Behind the end panels of a cutting machine runs a vacuum turbine with a high whine. Each panel is thin sheet steel and needs a lining to damp it.

- Datum: the panel's lower edge and its vertical centre line.
- The inner face is flat and 675 mm wide between the side flanges.
- Cooling vents reach up to 189 mm and must stay open.
- Magnet catches begin at 517 mm.
- The frame stands 23 mm behind the face.
- A panel may be taken off every shift, so the lining must stay on it and have no corners that peel.
- Warm air with some lint.
- 360 a year.

The space between vents and catches decides the shape. A sheet of 650 x 295 mm starts 22 mm above the vents and ends 10 mm below the catches. At the sides it stops 12 mm short of the flanges, so it needn't follow their bends.

Foam 10 mm thick leaves 13 mm to the frame, and the panel can be lifted off without scraping it. So thin a layer takes only the higher tones and some of the sheet's ringing. How much it helps must be measured.

Common polyurethane foam burns fast, and here lint settles on it close to a motor. So the drawing names a self-extinguishing grade: flame-retardant polyurethane foam, rated HF-1 under UL 94 at 10 mm thick. The lint itself can still burn, and should be vacuumed off when the panel is off.

It is die-cut from sheet and glued over its whole face. The corners have a 5 mm radius, since a sharp one would lift first. The sheet is symmetrical and can't be fitted the wrong way round.

CAD program (FreeCAD, mm):

```python
"""Panel foam, drawn where it stands in the machine: z is the height above the floor, with the panel's lower edge at 148.5.
y = 0 is the panel's vertical centre line, and its inner face is at x = 4398.5.
Material: flame-retardant polyurethane foam, UL 94 HF-1 at 10 mm."""

import FreeCAD as App
import Part
from FreeCAD import Vector

BASE_END = 4400
SKIN = 1.5
LEDGE_Z = 695
VENT_Z = 280


def make_panel_foam():
    low, high = VENT_Z + 80, LEDGE_Z - 40
    foam = Part.makeBox(10, 2 * 325, high - low, Vector(BASE_END - SKIN - 10, -325, low))
    corners = [e for e in foam.Edges if e.BoundBox.XLength > 9]
    return foam.makeFillet(5, corners)


result = make_panel_foam()
Part.show(result)
```
